- Moving table of a covered slider: ties the load to two guide blocks and a ball nut.
- Datum: middle of its length, mid-plane, top of the blocks.
- Blocks: 50 wide, 12 deep, centres at ±26 along the travel, M4 threads on 18 x 35. Both must line up on one side.
- Nut: axis 16 up, 28 mm body 50 long, two M4 41 apart, entering from one end. It must float slightly until the screw has centred it.
- The frame's slot is 32 wide between 27.5 and 31.5 up. Below it the room is 56 wide, less two rounded upper corners of 4.5 radius about (±25.5, 25), and 65 wide under 5.5 up, with its floor 14 below the datum beside the blocks.
- Load face 46 up: M8 on 60 x 61, two 6 mm pins 61 apart across the middle.
- A 40 mm dust band crosses lengthwise, its underside 40 up, with a cover plate above. A band holder sits against each end face, on two M3 61 apart and 39 up.
- End stops meet the end faces, 53 from the middle, at (±21.5, 4), with 3.5 kN a pair.
- Switch magnets 15 x 4 x 8 ride low at both sides.
- 30 kg, 715 N thrust; 3,000 a year.

Nearly every feature runs along the travel, so the table is a 106 mm length of 6063-T6 extrusion, milled where it locates something, and anodised.

A 30 mm neck passes the slot with 1 mm each side and joins a 50 mm foot to a flange 74 wide and 13 thick. The flange gives the M8 threads their full depth. A channel 45 wide lets the band through, with dovetailed edges above it for the cover plate.

The block screws are reached from that channel through 8 mm holes, which end on 6 mm of metal. Two skirts hang beside the blocks. One is milled as their datum; the other stands 0.3 mm off and has M3 set screws that push the blocks across. Slots in the skirts hold the magnets.

The nut's seat is 28.5 mm across, which gives the nut 0.25 mm all round until its flange is locked.

The model, in CadQuery:

```python
"""Table. x runs along the travel; z = 0 is the frame's mounting face, 22 mm below the top of the blocks."""

import math
import cadquery as cq

SCREW_Z = 38
LEAD_IN = 0.5
THREADS = {2.5: (0.45, 2.05, 2.9), 3: (0.5, 2.5, 3.4), 4: (0.7, 3.3, 4.5), 5: (0.8, 4.2, 5.5), 8: (1.25, 6.8, 9)}
DRILL_POINT = 140
PIN_D, PIN_SLOT = 6, 7  # H9 hole and slot for the user's 6 mm pins
RAIL_Z = 7
BLOCK_W = 50
GUIDE_H = 15
BLOCK_HOLES = (18, 35)
BLOCK_X = 26
TABLE_L, TABLE_W, TABLE_TOP, TABLE_UNDER, TABLE_CHAMFER = 106, 74, 68, 55, 1.5
TABLE_HOLES, TABLE_PIN_DEPTH = (60, 61), 7  # M8 for the load
FOOT_Z, FOOT_T, FOOT_TOP, NECK_W = RAIL_Z + GUIDE_H, 6, 39, 30
CHANNEL_W, CHANNEL_Z, TABLE_VOID_D, ACCESS_D = 45, 60, 26, 8
BLOCK_SCREWS = [(b * BLOCK_X + i * BLOCK_HOLES[0] / 2, j * BLOCK_HOLES[1] / 2) for b in (-1, 1) for i in (-1, 1) for j in (-1, 1)]
PLATE_T = 2
PLATE_TOP_W = 46
PLATE_UNDER_W = 49
SKIRT_Y, SKIRT_Z, SKIRT_TOP, SKIRT_GAP = 31.5, 12, 26.5, 0.3
PUSH_Z = 18
MAGNET_L, MAGNET_T, MAGNET_H, MAGNET_PLAY = 15, 4, 8, 0.2
MAGNET_Y = (BLOCK_W / 2 + SKIRT_GAP + SKIRT_Y) / 2
MAGNET_SLOT_W, MAGNET_DEPTH = MAGNET_T + MAGNET_PLAY, MAGNET_H + MAGNET_PLAY
HOLDER_SCREW_Z = 61
HOLDER_THREAD = 6.5
NUT_D = 28
NUT_L = 50
NUT_BOLTS = 41
NUT_THREAD = 9.5
NUT_SEAT_D, NUT_SEAT_DEPTH = NUT_D + 0.5, NUT_L + 1  # the screw, once in its bearings, centres the nut; then the flange is locked
NUT_SCREWS = [(side * NUT_BOLTS / 2, SCREW_Z) for side in (-1, 1)]


def slope(degrees):
    return math.tan(math.radians(degrees))


def turned(profile):
    """A solid of revolution about Z from (radius, z) points."""
    return cq.Workplane("XZ").polyline(profile).close().revolve(360, (0, 0, 0), (0, 1, 0)).val()


def drill_depth(size, thread):
    """The tap drill runs three pitches past the thread."""
    return thread + 3 * THREADS[size][0]


def tapped_hole(size, thread):
    """A hole from z = 0 downward, with the smaller drilled hole and the drill's point under it."""
    core, core_depth = THREADS[size][1], drill_depth(size, thread)
    return turned([
        (0, 0), (size / 2, 0), (size / 2, -thread), (core / 2, -thread),
        (core / 2, -core_depth), (0, -core_depth - core / 2 / slope(DRILL_POINT / 2)),
    ])


def seat_bore(d, depth):
    """A flat-bottomed bore from z = 0 downward, with its lead-in."""
    return turned([(0, 0), (d / 2 + LEAD_IN, 0), (d / 2, -LEAD_IN), (d / 2, -depth), (0, -depth)])


def half_section(inner):
    """Half of the extrusion's outline, from the inner face of its skirt."""
    foot, neck, side = BLOCK_W / 2, NECK_W / 2, TABLE_W / 2
    plate_z = TABLE_TOP - PLATE_T
    return [
        (inner, FOOT_Z), (inner, SKIRT_Z), (SKIRT_Y, SKIRT_Z), (SKIRT_Y, SKIRT_TOP), (foot, SKIRT_TOP),
        (foot, FOOT_TOP), (neck, FOOT_TOP + foot - neck), (neck, TABLE_UNDER), (side, TABLE_UNDER),
        (side, TABLE_TOP - TABLE_CHAMFER), (side - TABLE_CHAMFER, TABLE_TOP), (PLATE_TOP_W / 2, TABLE_TOP),
        (PLATE_TOP_W / 2, TABLE_TOP - 0.5), (PLATE_UNDER_W / 2, plate_z), (CHANNEL_W / 2, plate_z), (CHANNEL_W / 2, CHANNEL_Z),
    ]


section = half_section(BLOCK_W / 2) + [(-y, z) for y, z in reversed(half_section(BLOCK_W / 2 + SKIRT_GAP))]

part = (
    cq.Workplane("YZ", origin=(-TABLE_L / 2, 0, 0))
    .polyline(section)
    .close()
    .extrude(TABLE_L)
    # Corners of the foot and neck
    .edges("|X")
    .edges(cq.selectors.BoxSelector((-1, -BLOCK_W / 2 - 1, SKIRT_TOP - 0.5), (1, BLOCK_W / 2 + 1, TABLE_UNDER + 1)))
    .fillet(1)
    .moveTo(0, SCREW_Z)
    .circle(TABLE_VOID_D / 2)
    .cutBlind(TABLE_L)
)

# Load face
part = (
    part.copyWorkplane(cq.Workplane("XY", origin=(0, 0, TABLE_TOP)))
    .rarray(*TABLE_HOLES, 2, 2)
    .hole(8, TABLE_TOP - TABLE_UNDER)
    .copyWorkplane(cq.Workplane("XY", origin=(0, 0, TABLE_TOP)))
    .pushPoints([(0, TABLE_HOLES[1] / 2)])
    .circle(PIN_D / 2)
    .cutBlind(-TABLE_PIN_DEPTH)
    .copyWorkplane(cq.Workplane("XY", origin=(0, 0, TABLE_TOP)))
    .pushPoints([(0, -TABLE_HOLES[1] / 2)])
    .slot2D(PIN_SLOT, PIN_D, 90)
    .cutBlind(-TABLE_PIN_DEPTH)
)

# Block screws, reached from the band's channel
part = (
    part.copyWorkplane(cq.Workplane("XY", origin=(0, 0, CHANNEL_Z)))
    .pushPoints(BLOCK_SCREWS)
    .cboreHole(THREADS[4][2], ACCESS_D, CHANNEL_Z - FOOT_Z - FOOT_T, CHANNEL_Z - FOOT_Z)
)
part = part.cut(
    cq.Workplane("XZ", origin=(0, -BLOCK_W / 2, PUSH_Z))
    .pushPoints([(-BLOCK_X, 0), (BLOCK_X, 0)])
    .circle(3 / 2)
    .extrude(SKIRT_Y - BLOCK_W / 2)
)

# Nut seat
nut_seat = seat_bore(NUT_SEAT_D, NUT_SEAT_DEPTH)
nut_hole = tapped_hole(4, NUT_THREAD)
nut_end = cq.Workplane("YZ", origin=(TABLE_L / 2, 0, 0))
part = part.cut(nut_end.pushPoints([(0, SCREW_Z)]).eachpoint(lambda loc: nut_seat.moved(loc), True))
part = part.cut(nut_end.pushPoints(NUT_SCREWS).eachpoint(lambda loc: nut_hole.moved(loc), True))

# Holder screws and magnets
holder_hole = tapped_hole(3, HOLDER_THREAD)
for e in (-1, 1):
    part = part.cut(
        cq.Workplane(cq.Plane((e * TABLE_L / 2, 0, HOLDER_SCREW_Z), (0, 1, 0), (e, 0, 0)))
        .pushPoints([(-TABLE_HOLES[1] / 2, 0), (TABLE_HOLES[1] / 2, 0)])
        .eachpoint(lambda loc: holder_hole.moved(loc), True)
    )
part = part.cut(
    cq.Workplane("XY", origin=(0, 0, SKIRT_Z))
    .pushPoints([(0, -MAGNET_Y), (0, MAGNET_Y)])
    .slot2D(MAGNET_L + MAGNET_SLOT_W, MAGNET_SLOT_W)
    .extrude(MAGNET_DEPTH)
)

result = part
```
